- Upright that ties the floor plate of a mobile platform to its deck and in most places carries a wall panel.
- The plates' faces are 120 apart. Each has a seat 2 deep with 4 mm corner radii: 19.1 square in the floor, 19.5 square in the deck.
- An M6 screw comes through the middle of each seat and reaches 22 mm past its bottom.
- The wall's inner face lies 10 mm from the post's axis. Its M3 screws reach 5 mm into the post, at mid-height and 55 above and below.
- On the opposite face, at mid-height, some posts hold a cable clip by an M5 screw that reaches 7 mm in.
- Springs under the deck pull each post with about 90 N.
- 160 needed a year.

A 20 mm square 6061 bar puts its face on the wall 10 mm from the axis, so only the ends and holes need milling. The load is small; the fits decide the shape.

Each end is a 19 mm square spigot, 2.5 mm long. In the floor's 19.1 mm seat it locates the post and keeps it from turning. The seats are 2 mm deep, so the end face bears and the shoulder stays 0.5 mm clear. The overall length of 124 mm therefore sets the gap between the plates.

The upper and lower wall screws sit only 7 mm from the ends, and their drilled holes run into the M6 holes. The M6 holes are therefore opened to 6.6 mm for the first 11 mm, and the thread starts below. The M6 screws still engage 11 mm.

The clip's hole meets the middle wall screw's hole, and neither screw reaches the other.

CAD program (CadQuery, mm):

```python
"""Post."""

import cadquery as cq

WALL_H = 120
WALL_ROWS = (-55, 0, 55)  # screws, from the wall's middle
POST = 20
SEAT_DEPTH, SEAT_R = 2, 4  # the post's seats in floor plate and deck
POST_L = WALL_H + 2 * SEAT_DEPTH
SPIGOT_L = 2.5
SPIGOT_STEP = 0.5
POST_RELIEF, POST_THREAD = 11, 25  # the M6 threads begin past the wall screws
LEAD = 0.5  # lead-in chamfers
THREADS = {2.5: (0.45, 2.05), 3: (0.5, 2.5), 4: (0.7, 3.3), 5: (0.8, 4.2), 6: (1, 5)}  # pitch, tap drill
CLEAR = {3: 3.4, 4: 4.5, 5: 5.5, 6: 6.6}


def drilled_depth(size, thread):
    return thread + 3 * THREADS[size][0]


WALL_THREAD, CLIP_THREAD = 7, 9


def post_bar(width, middle, heads, feet):
    """Upright about half its height, with a spigot at each end; heads and feet: the y of its M6 threads."""
    bar = (
        cq.Workplane("XY")
        .box(POST - 2 * SPIGOT_STEP, width - 2 * SPIGOT_STEP, POST_L)
        .edges("|Z")
        .fillet(SEAT_R)
        .faces("<Z or >Z")
        .edges()
        .chamfer(LEAD)
        .union(cq.Workplane("XY").box(POST, width, POST_L - 2 * SPIGOT_L))
        .translate((0, middle, 0))
    )
    for end, rows in ((">Z", [(0, y, POST_L / 2) for y in heads]), ("<Z", [(0, y, -POST_L / 2) for y in feet])):
        for row in rows:
            bar = (
                bar.faces(end)
                .workplane(origin=row)
                .pushPoints([(0, 0)])
                .hole(CLEAR[6], POST_RELIEF)
                .pushPoints([(0, 0)])
                .hole(6, POST_THREAD)
                .pushPoints([(0, 0)])
                .hole(THREADS[6][1], drilled_depth(6, POST_THREAD))
            )
    return bar


width = POST
columns = [0]
wall_screws = [(y, z) for y in columns for z in WALL_ROWS]

result = (
    post_bar(width, (width - POST) / 2, [0], [0])
    .faces(">X")
    .workplane(origin=(0, 0, 0))
    .pushPoints(wall_screws)
    .hole(3, WALL_THREAD)
    .pushPoints(wall_screws)
    .hole(THREADS[3][1], drilled_depth(3, WALL_THREAD))
    .faces("<X")
    .workplane(origin=(0, 0, 0))
    .pushPoints([(0, 0)])
    .hole(5, CLIP_THREAD)
    .pushPoints([(0, 0)])
    .hole(THREADS[5][1], POST - drilled_depth(3, WALL_THREAD))
)
```
